- Face of a two-thumb toy transmitter, white, 300,000 a year. Datum: seam plane midway between the sticks; y up the face, z toward the user.
- Back shell: outline 107 x 71; its lip, 1 high, lies 1.15 inside. Its cups, 4.3 in bore and 1.2 high, take the ends of the screw bosses at the seam. Screws 2 x 6 from behind at (±34.5, 17.5), (±42, -23).
- Circuit board: face at z -1.9; screws 2 x 6 at (±15.5, 14.5), (±27.5, -18.5).
- Sticks: pivots (±29.2, 0, 4.6), dome radius 13, cap 14.2 across, tilt 20° each way.
- Eight 5.5 mm keys, top z 13.6: four round each stick at radius 21.8, from 168° in 24.7° steps, mirrored.
- Power slider at (0, -20.1): plate 15.4 x 6, stem 4.4 x 4, hooks 5.5 across and 1 wide, travel 2.
- 3 mm lamp at (0, -7.1).
- Top edge, z 2.1: keys 17 x 5.4 at (±27.3, 28), leaning 11°; window 20 x 5.4 at (0, 28.2), reaching 3.1 in from there.

Everything the thumbs touch passes through this one piece, so it carries the board itself and fixes the controls' positions directly. It is an ABS moulding, 1.4 mm thick, with a flat face at z 12.

Round each stick the face swells into a mound that rises past z 16, with an 18.2 mm rounded square window. The cap passes through and the 26 mm dome can't. A collar inside follows the dome at 0.35 mm, which closes the view into the case.

Key holes are 5.9 mm, 0.2 mm clear all round. The slider gets a shallow recess and an 8.4 x 4.3 mm slot. Two notches 1.9 mm from the slot's middle let its hooks in; within the 2 mm of working travel they stay caught.

Bosses 4.2 mm across run down to the board and to the seam. The rim is rebated for the back's lip. Top-edge openings are notches from the seam, so no slides are needed. Shallow grooves give the hands some grip.

CAD program (FreeCAD, mm):

```python
"""Front shell."""

import math
import FreeCAD as App
import Part
from FreeCAD import Vector

DRAFT = 1
PLAY = 0.1  # on each side of a moulded fit
TX_OUTLINE = [(0, 28.4, 0, 23.2), (13.5, 27.9, 13, 22.7), (27, 28.2, 26, 22.3), (36, 25, 32.8, 20), (41.9, 18.3, 36.8, 15), (46.6, 6, 40, 3.5),
              (51, -11.5, 42, -13), (53.3, -26, 43.3, -22), (51, -37, 43, -27), (44, -42.3, 40.5, -29.3), (35.5, -39.6, 36, -28.5),
              (27, -33.5, 29, -26.2), (17, -31, 17, -24.9), (0, -30.7, 0, -24.7)]
TX_FRONT, TX_WALL = 12, 1.4
LIP_OUT = 1.15
LIP_H = 1
STICK_X = 29.2
STICK_Z = 4.6
DOME_R = 13
MOUND = [(17, 1), (16.9, 6), (16.2, 11.5), (14.3, 14.5), (10.5, 16.2), (0, 16.8)]
STICK_WINDOW, STICK_WINDOW_R = 18.2, 5.8
KEY_RING = 21.8
KEY_FIRST = 168
KEY_STEP = 24.7
KEY_D = 5.5
SHOULDER_AT, SHOULDER_LEAN, SHOULDER_L, SHOULDER_W, SHOULDER_Z = (27.3, 28), 11, 17, 5.4, 2.1
WINDOW_L, WINDOW_Y, WINDOW_DEEP = 20, 28.2, 3.1
BADGE_Y, BADGE_D, LED_Y = 15.5, 12, -7.1
SLIDER_Y = -20.1
SLIDER_L = 15.4
SLIDER_W = 6
PLATE_H = 0.7
SLIDER_STEM = (4.4, 4)
SLIDER_ENTRY = 1.9
HOOK_W = 1
HOOK_SPAN = 5.5
GRIP_LINE = [(56, -10.4), (47, -12), (42, -16.5), (38, -25), (34, -32), (28, -38)]
GRIP_RIBS, GRIP_PITCH = 13, 1.6
TX_BOARD_Z = -1.9
TX_BOARD_SCREWS = [(s * x, y) for x, y in ((15.5, 14.5), (27.5, -18.5)) for s in (-1, 1)]
TX_SHELL_SCREWS = [(s * x, y) for x, y in ((34.5, 17.5), (42, -23)) for s in (-1, 1)]
TX_PILOT = 1.6
TX_BOSS_D = 4.2
UP = Vector(0, 0, 1)


def polar(r, degrees):
    return r * math.cos(math.radians(degrees)), r * math.sin(math.radians(degrees))


def post(x, y, d, z0, z1, draft=0.5):
    """A round boss or core pin that is d across at z0 and narrows toward z1."""
    tip = d - 2 * abs(z1 - z0) * math.tan(math.radians(draft))
    return Part.makeCone(d / 2, tip / 2, abs(z1 - z0), Vector(x, y, z0), Vector(0, 0, z1 - z0))


def turned(outline):
    """A solid of revolution about z from (r, z) corners."""
    section = Part.makePolygon([Vector(r, 0, z) for r, z in outline + outline[:1]])
    return Part.Face(section).revolve(Vector(0, 0, 0), UP, 360)


def rounded_rectangle(x, y, z, length, width, radius):
    """A wire centred on (x, y, z)."""
    dx, dy = length / 2 - radius, width / 2 - radius
    corners = [Vector(x + i * dx, y + j * dy, z) for i, j in ((1, 1), (-1, 1), (-1, -1), (1, -1))]
    edges = []
    for k in range(4):
        out = Vector(*polar(radius, 90 * k + 90))
        edges.append(Part.makeCircle(radius, corners[k], UP, 90 * k, 90 * k + 90))
        edges.append(Part.makeLine(corners[k] + out, corners[(k + 1) % 4] + out))
    return Part.Wire(edges)


def drafted(x, z, size, radius, height):
    """A rounded square block that starts at z and widens by the draft over its height, up or down."""
    spread = abs(height) * math.tan(math.radians(DRAFT))
    return Part.makeLoft([rounded_rectangle(x, 0, z, size, size, radius),
                          rounded_rectangle(x, 0, z + height, size + 2 * spread, size + 2 * spread, radius + spread)], True, True)


SIDES = (-1, 1)
KEYS = [(side * (STICK_X + x), y) for side in SIDES
        for angle in (KEY_FIRST + k * KEY_STEP for k in range(4)) for x, y in [polar(KEY_RING, angle)]]
SHOULDERS = [App.Placement(Vector(side * SHOULDER_AT[0], SHOULDER_AT[1], SHOULDER_Z), App.Rotation(UP, -side * SHOULDER_LEAN)) for side in SIDES]
OUTWARD = App.Placement(Vector(0, 0, 0), App.Rotation(Vector(1, 0, 0), -90))  # turns a piece's +z up the face, and its +y to the back
STICKS = [Vector(side * STICK_X, 0, STICK_Z) for side in SIDES]
WINDOW = App.Placement(Vector(0, WINDOW_Y, SHOULDER_Z), App.Rotation()) * OUTWARD


def contour(inset, share=0.0):
    """The transmitter's outline this share of the way from its rim to its flat, and this far further in."""
    rows = TX_OUTLINE + [(-a, b, -c, d) for a, b, c, d in TX_OUTLINE[-2:0:-1]]
    rims = [Vector(a, b, 0) for a, b, c, d in rows]
    flats = [Vector(c, d, 0) for a, b, c, d in rows]
    inward = [(after - before).cross(UP).normalize() for before, after in zip(rims[-1:] + rims, rims[1:] + rims[:1])]
    points = [rim + (flat - rim) * share + normal * inset for rim, flat, normal in zip(rims, flats, inward)]
    level = Vector(points[1].x, 0, 0)
    # cubic spline with one point per unit of its parameter, and level where it closes; its poles are solved by relaxation
    count = len(points)
    poles = [points[0], points[0] + level * (1 / 3)] + points[1:] + [points[0] - level * (1 / 3), points[0]]
    for sweep in range(40):
        for k in range(1, count):
            before = 1 / 4 if k == 1 else 1 / 6
            after = 1 / 4 if k == count - 1 else 1 / 6
            poles[k + 1] = (points[k] - poles[k] * before - poles[k + 2] * after) * (1 / (1 - before - after))
    curve = Part.BSplineCurve()
    curve.buildFromPolesMultsKnots(poles, [4] + [1] * (count - 1) + [4], [float(k) for k in range(count + 1)], False, 3)
    return Part.Wire([curve.toShape()])


def pillow(depth, inset=0.0):
    """A transmitter shell's outer body from the seam to its flat at z = depth, or the room this far inside it."""
    sections = []
    for angle in (-6, 12, 28, 44, 60, 74, 84):
        across, up = polar(1, angle + 3)
        share, rise = 1 - across + 0.03 * angle / 84, math.sin(math.radians(angle)) / math.sin(math.radians(84))
        sections.append(contour(inset * (1 - 0.75 * up ** 4), share).translated(Vector(0, 0, (depth - inset) * rise)))
    return Part.makeLoft(sections, True, False, False, 8)


def mounds(inset):
    points = [Vector(r - inset * min(1, (r / 16) ** 3), 0, z - inset * min(1, (z / 16) ** 3)) for r, z in MOUND]
    skin = Part.BSplineCurve()
    skin.interpolate(Points=points, InitialTangent=Vector(0, 0, 1), FinalTangent=Vector(-1, 0, 0))
    rest = Part.makePolygon([points[-1], Vector(0, 0, points[0].z), points[0]])
    mound = Part.Face(Part.Wire([skin.toShape()] + rest.Edges)).revolve(Vector(0, 0, 0), UP, 360)
    return [mound.transformed(App.Placement(Vector(side * STICK_X, 0, 0), App.Rotation(UP, 90 + side * 90)).toMatrix()) for side in SIDES]


def key_openings():
    """Notches in the rim for the shoulder keys and the red window between them."""
    openings = []
    for place, length, deep in [(p * OUTWARD, SHOULDER_L, 5) for p in SHOULDERS] + [(WINDOW, WINDOW_L, WINDOW_DEEP)]:
        notch = Part.Face(rounded_rectangle(0, 0, -deep, length + 0.4, SHOULDER_W + 0.4, 1)).extrude(Vector(0, 0, 9))
        notch = notch.fuse(Part.makeBox(length + 0.4, 2, 9, Vector(-(length + 0.4) / 2, 0.5, -deep))).removeSplitter()
        openings.append(notch.transformed(place.toMatrix()))
    return openings


def face_openings():
    z, height = TX_FRONT - 4, 10
    openings = []
    for side in SIDES:
        window = rounded_rectangle(side * STICK_X, 0, z, STICK_WINDOW, STICK_WINDOW, STICK_WINDOW_R)
        openings.append(Part.Face(window).extrude(Vector(0, 0, height)))
        openings.append(drafted(side * STICK_X, MOUND[-2][1] - TX_WALL, STICK_WINDOW + 0.05, STICK_WINDOW_R, -5))
    for x, y in KEYS:
        openings.append(Part.makeCylinder(KEY_D / 2 + 0.2, height, Vector(x, y, z)))
    openings.append(Part.makeCylinder(1.6, height, Vector(0, LED_Y, z)))
    stem = rounded_rectangle(0, SLIDER_Y, z, SLIDER_STEM[0] + 2 * SLIDER_ENTRY + 0.2, SLIDER_STEM[1] + 0.3, 0.5)
    hook = Part.makeBox(HOOK_W + 0.3, HOOK_SPAN + 0.3, height,
                        Vector(-SLIDER_ENTRY - (HOOK_W + 0.3) / 2, SLIDER_Y - (HOOK_SPAN + 0.3) / 2, z))
    openings.append(Part.Face(stem).extrude(Vector(0, 0, height)).fuse(hook).removeSplitter())
    return openings


def make_grooves():
    # the line round each grip, and its ribs
    z = 1.5
    line, beside = Part.BSplineCurve(), Part.BSplineCurve()
    line.interpolate([Vector(x, y, z) for x, y in GRIP_LINE])
    beside.interpolate([Vector(x + 0.45, y - 0.45, z) for x, y in GRIP_LINE])
    outline = Part.Wire([line.toShape(), Part.makeLine(line.EndPoint, beside.EndPoint),
                         beside.toShape(), Part.makeLine(beside.StartPoint, line.StartPoint)])
    cutters = [Part.Face(outline).extrude(Vector(0, 0, TX_FRONT))]
    edge = line.toShape()
    for k in range(GRIP_RIBS):
        along = edge.Length * (0.32 + 0.53 * k / (GRIP_RIBS - 1))
        start = edge.valueAt(edge.getParameterByLength(along)).x + 1.9
        y = GRIP_LINE[1][1] - 2.6 - k * GRIP_PITCH
        cutters.append(Part.makeBox(60 - start, 0.6, TX_FRONT, Vector(start, y - 0.3, z)))
    cutters += [cutter.mirror(Vector(0, 0, 0), Vector(1, 0, 0)) for cutter in cutters]
    return Part.makeCompound(cutters).cut(pillow(TX_FRONT, 0.25))


def make_fittings():
    fittings = [post(x, y, TX_BOSS_D + 0.2, TX_FRONT, TX_BOARD_Z) for x, y in TX_BOARD_SCREWS]
    fittings += [post(x, y, TX_BOSS_D + 0.2, TX_FRONT, 0) for x, y in TX_SHELL_SCREWS]
    spread = TX_FRONT * math.tan(math.radians(0.6))
    for side in SIDES:  # stops behind the red window
        x, y = side * (WINDOW_L / 2 - 2), WINDOW_Y - WINDOW_DEEP - 0.75
        ends = [Part.makePolygon([Vector(x + i * (0.5 + grow), y + j * (0.65 + grow), z)
                                  for i, j in ((-1, -1), (1, -1), (1, 1), (-1, 1), (-1, -1))])
                for z, grow in ((0, 0), (TX_FRONT, spread))]
        fittings.append(Part.makeLoft(ends, True, True))
    return Part.makeCompound(fittings).common(pillow(TX_FRONT, TX_WALL / 2))


def make_front_shell():
    collars = []  # lips that follow the sticks' domes
    for stick in STICKS:
        collar = drafted(stick.x, STICK_Z + 6, STICK_WINDOW + 2, STICK_WINDOW_R + 1, MOUND[-2][1] - STICK_Z - 6.9)
        collars.append(collar.cut(Part.makeSphere(DOME_R + 0.35, stick)))

    shell = pillow(TX_FRONT).fuse(mounds(0)).removeSplitter()
    shell = shell.cut(pillow(TX_FRONT, TX_WALL))
    shell = shell.cut(mounds(TX_WALL))
    shell = shell.common(Part.makeBox(120, 90, 20, Vector(-60, -50, 0)))
    shell = shell.cut(Part.Face(contour(LIP_OUT - PLAY)).extrude(Vector(0, 0, LIP_H + PLAY)))  # rebate for the back's lip
    shell = shell.fuse(make_fittings().Solids + collars).removeSplitter()
    shell = shell.fuse([post(x, y, TX_BOSS_D, 0.5, TX_BOARD_Z) for x, y in TX_BOARD_SCREWS]).removeSplitter()
    pilots = [post(x, y, TX_PILOT, TX_BOARD_Z, TX_FRONT - TX_WALL) for x, y in TX_BOARD_SCREWS]
    pilots += [post(x, y, TX_PILOT, 0, TX_FRONT - TX_WALL - 0.3) for x, y in TX_SHELL_SCREWS]
    shell = shell.cut(pilots)

    # raised plate round the slider
    z, height = TX_FRONT - 0.5, PLATE_H + 0.5
    brow = Part.Arc(Vector(16, -21.6, z), Vector(0, -13, z), Vector(-16, -21.6, z)).toShape()
    sides = Part.makePolygon([Vector(-16, -21.6, z), Vector(-12.5, -24.4, z), Vector(12.5, -24.4, z), Vector(16, -21.6, z)])
    foot = Part.Wire([brow] + sides.Edges)
    top = foot.makeOffset2D(-height * math.tan(math.radians(20))).translated(Vector(0, 0, height)).Wires[0]
    shell = shell.fuse(Part.makeLoft([foot, top], True, True)).removeSplitter()
    length, width = SLIDER_L + 2 * SLIDER_ENTRY + 0.2, SLIDER_W + 0.5
    reach, z = (length - width) / 2, TX_FRONT - 0.2
    slot = Part.makeBox(2 * reach, width, 2, Vector(-reach, SLIDER_Y - width / 2, z))
    slot = slot.fuse([Part.makeCylinder(width / 2, 2, Vector(side * reach, SLIDER_Y, z)) for side in SIDES]).removeSplitter()
    shell = shell.cut(slot)

    r = BADGE_D / 2
    badge = turned([(0, -0.3), (r, -0.3), (r, 0), (r - 0.6, 0.8), (r - 1.8, 0.9), (r - 2.2, 0.4), (0, 0.5)])
    shell = shell.fuse(badge.translated(Vector(0, BADGE_Y, TX_FRONT))).removeSplitter()
    shell = shell.cut(key_openings())
    shell = shell.cut(face_openings())
    shell = shell.cut(make_grooves().Solids)
    return shell.removeSplitter()


result = make_front_shell()
Part.show(result)
```
